With the door of this lighting panel open, staff switch breakers by hand. Your part is the earthed screen that leaves only the breakers' noses in reach.

Datum: the cabinet's centre, on the front faces of four brackets; Y up, Z forward. The brackets are tapped M4 at (±85.5, 279.5) and (±85.5, −303), and also earth the screen. Two columns of 21 breaker spaces stand at X ±51, each 400 high, centred on Y 66.5. Breakers fill the upper 19 of each; their noses are 34 wide and rise to Z 5. The two lowest are empty, and a plastic filler closes each: it lies on the screen's face, and its legs, 35 across, pass through the window and catch 1.75 behind that face with barbs 36 across. The breakers' shoulders are 0.5 behind Z 0 and end at X ±99.5.

The door recess has walls that end at Z 3, at X ±95 and Y ±378. On the right it is notched for hinges at Y ±280, from X 104.5 outward, and the screen must back these notches as far as the door's edge at X 126. It comes off for wiring. 12,000 a year.

An earthed screen has to conduct and keep its shape, so it is steel, DC01, 1.5 mm thick. It is blanked and pierced in one stroke, folded and powder coated. Its face ends at Z 1.5, so 1.5 mm remains to the recess walls.

The size is 254 × 762 mm. The height passes the recess walls by 3 mm at each end; the width covers the hinge notches to the door's edge.

Each column gets one window, 35.2 × 401.25 mm, which leaves 0.6 mm around the noses: far too little for a finger, yet enough to drop the screen over a whole column. At the two empty spaces the window is open over a height of about 39 mm, with live connectors behind it, so the fillers must be snapped in before the power is put on. Their barbs catch 0.4 mm behind each side edge.

Side flanges 12 mm deep stiffen the long edges. They point back, at X ±127, well clear of the breakers. Four 4.5 mm holes take the M4 screws; toothed washers under their heads bite through the paint to earth it.

CAD program (OpenSCAD, mm):

```openscad
// Dead front. Leaves only the breakers' noses in reach; as wide as the door, it also backs the hinges' notches.

$fn = 96;
eps = 0.01;

SIDES = [-1, 1];
M4_CLEAR = 4.5;
HEIGHT = 889;
MID_Z = HEIGHT / 2;
SHEET = 1.5;
BRACKET_ZS = [141.5, 724];
DEAD_FRONT_SCREW_X = 85.5;
DEAD_FRONT_WIDTH = 254;
DEAD_FRONT_LENGTH = 762;
DEAD_FRONT_FLANGE = 12;
WINDOW_PLAY = 0.6;
POLE = 19.05;
ROWS = 21;
STACK_Z = 511;
POLE_X = 51;
NOSE_HALF = 17;
WINDOW_HALF = NOSE_HALF + WINDOW_PLAY;

// Upright profile with its two top corners rounded.
module hood(width, bottom, top, radius) {
    hull() {
        for (side = SIDES)
            translate([side * (width / 2 - radius), top - radius])
                circle(r = radius);
        translate([-width / 2, bottom])
            square([width, top - radius - bottom]);
    }
}

// Section of the folded sheet: the inside radius of every bend is the sheet's thickness.
module section() {
    difference() {
        hood(DEAD_FRONT_WIDTH, -DEAD_FRONT_FLANGE, SHEET, 2 * SHEET);
        hood(DEAD_FRONT_WIDTH - 2 * SHEET, -DEAD_FRONT_FLANGE - eps, 0, SHEET);
    }
}

module holes() {
    for (side = SIDES) {
        translate([side * POLE_X, STACK_Z - MID_Z])
            square([2 * WINDOW_HALF, ROWS * POLE + 2 * WINDOW_PLAY], center = true);
        for (z = BRACKET_ZS)
            translate([side * DEAD_FRONT_SCREW_X, z - MID_Z])
                circle(d = M4_CLEAR);
    }
}

difference() {
    rotate([90, 0, 0])
        linear_extrude(height = DEAD_FRONT_LENGTH, center = true)
            section();
    translate([0, 0, -1])
        linear_extrude(height = SHEET + 2)
            holes();
}
```
